This spring connects one end of an 18650 cell to a circuit board. The robot it sits in needs four, so 4,000 a year.

- The cell's axis lies 10.8 mm above the board's back, and its end face stands 4.6 mm from a plastic end wall that can back the spring.
- Room between the ribs at its sides: 9.6 mm. Nothing may stand higher than 18 mm.
- At the foot of the wall, a slot 0.7 x 1.8 mm goes through a 1.6 mm plastic floor. A 1.7 mm hole in the 1.6 mm board follows it, for soldering.
- The 46 g cell can shift 0.35 mm either way before it is stopped, and contact must hold at both ends.
- Current: 1.1 A in use, 4.5 A at peak.
- The cell is pushed in from above, many times a term.

Current and spring force in one piece point to phosphor bronze. I use spring-hard strip, 9 x 0.3 mm, cut and formed in one run and nickel plated against wear.

The strip rises along the end wall, which backs it, turns over at 17 mm and comes down as a sloping arm. Its lowest bend touches the cell near its axis. A cell pushed in from above slides down the slope, and a short lip turned back toward the wall keeps the cut edge off it.

Free, the bend stands 0.6 mm inside the cell's end. About 0.1 mm of that only lays the strip against the wall. The other 0.5 mm bends the loop above the touching point, which yields 0.104 mm/N (E = 110 GPa), for an estimated 5 N. With the cell shifted by 0.35 mm, the far end still has 0.25 mm of press. The near one is pressed 0.95 mm, or about 0.85 / 0.104 = 8.2 N. At the top, 6 mm above the touching point, that gives 49 N mm / 0.135 mm³ = 360 MPa, which spring-hard bronze stands.

Below the floor's top the strip narrows to a 1.5 mm tail, which comes out 1.4 mm past the board for soldering.

CAD program (CadQuery, mm):

```python
"""Cell contact. A leaf that presses toward -x; its tail is soldered through the charger board, whose back is at z = 0."""

import math
import cadquery as cq

pin_tail = 3
cell_length = 65
cradle_length = 77.4
cradle_wall = 1.6
contact_thickness = 0.3
contact_width = 9
contact_tail = 1.5
contact_height = 17
contact_r = 1.2
contact_bends = (90, 75, 40)
contact_flat = 0.9
contact_lip = 1.5
contact_press = 0.6  # about 5 N on each end of a cell
contact_gap = 0.05  # to the end wall, which backs the leaf
contact_x = cradle_length / 2 - cradle_wall - contact_gap - contact_thickness / 2
sides = (-1, 1)


def contact_path():
    """The strip's middle line from the tip of its tail: straight lengths, and the bend that follows each."""
    r = contact_r + contact_thickness / 2
    first, second = map(math.radians, contact_bends[:2])
    lean = math.pi - first - second
    reach = contact_x - (cell_length / 2 - contact_press + contact_thickness / 2)
    arm = (reach - r - contact_flat - r * math.sin(second) - r * (1 - math.cos(lean))) / math.sin(lean)
    return [(pin_tail + contact_height - r, contact_bends[0]), (contact_flat, contact_bends[1]), (arm, contact_bends[2]), (contact_lip, 0)]


r = contact_r + contact_thickness / 2

# Points of the middle line with the heading at each: the ends of every length, and the middle of every bend
x, z, way = 0, -pin_tail, math.pi / 2
stations = [(x, z, way)]
for length, bend in contact_path():
    x, z = x + length * math.cos(way), z + length * math.sin(way)
    stations.append((x, z, way))
    if bend:
        for _ in range(2):
            turned = way + math.radians(bend) / 2
            x += r * (math.sin(turned) - math.sin(way))
            z += r * (math.cos(way) - math.cos(turned))
            way = turned
            stations.append((x, z, way))

# Up one face of the strip and back down the other
outer, inner = [
    [(px - s * contact_thickness / 2 * math.sin(a), pz + s * contact_thickness / 2 * math.cos(a)) for px, pz, a in stations]
    for s in sides
]
profile = cq.Workplane("XZ").moveTo(*outer[0])
for face in (outer, inner[::-1]):
    if face is not outer:
        profile = profile.lineTo(*face[0])
    profile = profile.lineTo(*face[1])
    for i in range(2, len(face), 3):
        profile = profile.threePointArc(face[i], face[i + 1]).lineTo(*face[i + 2])
contact = profile.close().extrude(contact_width / 2, both=True)

# Narrow tail
contact = contact.cut(
    cq.Workplane("XY", origin=(0, 0, cradle_wall))
    .pushPoints([(0, s * (contact_width + contact_tail) / 2) for s in sides])
    .rect(1, contact_width)
    .extrude(-2 * contact_width)
)

result = contact
```
